The filler wire's guide hangs beside a laser nozzle, and its height must be set to suit the seam. This part carries it. Heights are from the underside of the clamp that holds the part.

- Clamp: a reamed upright bore of Ø12, 16 mm long, with an M4 set screw from the side.
- Guide knuckle below: a blind socket of Ø8, 9.5 mm deep, also locked by a set screw. Its top face normally sits at −12 mm.
- Adjustment: at least 10 mm up and 30 mm down from there, and free turning before locking.
- The wire's tip is at −70 mm. It may be knocked sideways with 50 N.
- Spatter and warm air; the whole head should stay light.
- One per robot, 200 robots a year.

Drawn 6061 bar of 12 mm already has nearly the right size, so the lathe only has to chamfer it and turn a stub on one end. The stub is Ø7.96 and 9 mm long. It ends short of the socket's floor, so the knuckle seats on the rod's shoulder.

The body is 70 mm long. In the normal position 12 mm stand below the clamp and 42 mm above it. The guide can go up by 11.7 mm until its copper tip touches the nozzle's rim, 0.3 mm before the knuckle would meet the clamp, and down by 42 mm with the bore still full. Being round, the rod also turns.

The stub is the weak section. A 50 N knock acts 58 mm below it and gives 2.9 N m. On a section modulus of 50 mm³ that is 58 MPa, far below the yield of this alloy, so steel would only add mass.

The model, in build123d:

```python
"""Wire rod, drawn upside down: z = 0 is its upper end, normally 58 mm above the clamp's underside, and Z points down to the stub."""

from typing import NamedTuple
from build123d import *

LEAD = 0.5  # lead-in chamfers
PLAY = 0.04  # comes off every pilot and spigot
ROD_D = 12
ROD_LONG = 70
ROD_STUB = (8, 9)


def turned(profile, plane=Plane.XY, mode=Mode.ADD):
    """Revolves (diameter, height) or (diameter, height, fillet) corners about the plane's normal."""
    shape = outline([(d / 2, *rest) for d, *rest in profile])
    revolve(Plane(plane.origin, plane.x_dir, -plane.y_dir) * shape, Axis(plane.origin, plane.z_dir), mode=mode)


def outline(corners):
    """A polygon through (u, v) or (u, v, fillet) corners."""
    with BuildSketch() as sketch:
        Polygon(*[c[:2] for c in corners], align=None)
        for u, v, radius in (c for c in corners if len(c) == 3 and c[2]):
            fillet(sketch.vertices().sort_by_distance((u, v, 0))[0], radius)
    return sketch.face()


class Turning(NamedTuple):
    """A round piece: (diameter, height) corners of its outside and of its bore, both rising."""
    outside: list
    inside: list = ()

    def add(self):
        turned([*self.outside, *(self.inside[::-1] or [(0, self.outside[-1][1]), (0, self.outside[0][1])])])


def stepped(start, *steps, lead=LEAD):
    """The corners of a shaft with steps of (diameter, up to), chamfered at both ends; a negative lead makes it a bore."""
    corners = []
    for d, end in steps:
        corners, start = corners + [(d, start), (d, end)], end
    (d0, low), (d1, top) = corners[0], corners[-1]
    return [(d0 - 2 * lead, low), (d0, low + abs(lead)), *corners[1:-1], (d1, top - abs(lead)), (d1 - 2 * lead, top)] if lead else corners


def machine(features):
    for feature in features:
        feature.cut()


ROD_FORM = Turning(stepped(0, (ROD_D - PLAY, ROD_LONG), (ROD_STUB[0] - PLAY, ROD_LONG + ROD_STUB[1])))
turning = ROD_FORM
cuts = ()

with BuildPart() as part:
    turning.add()
    machine(cuts)

result = part.part
```
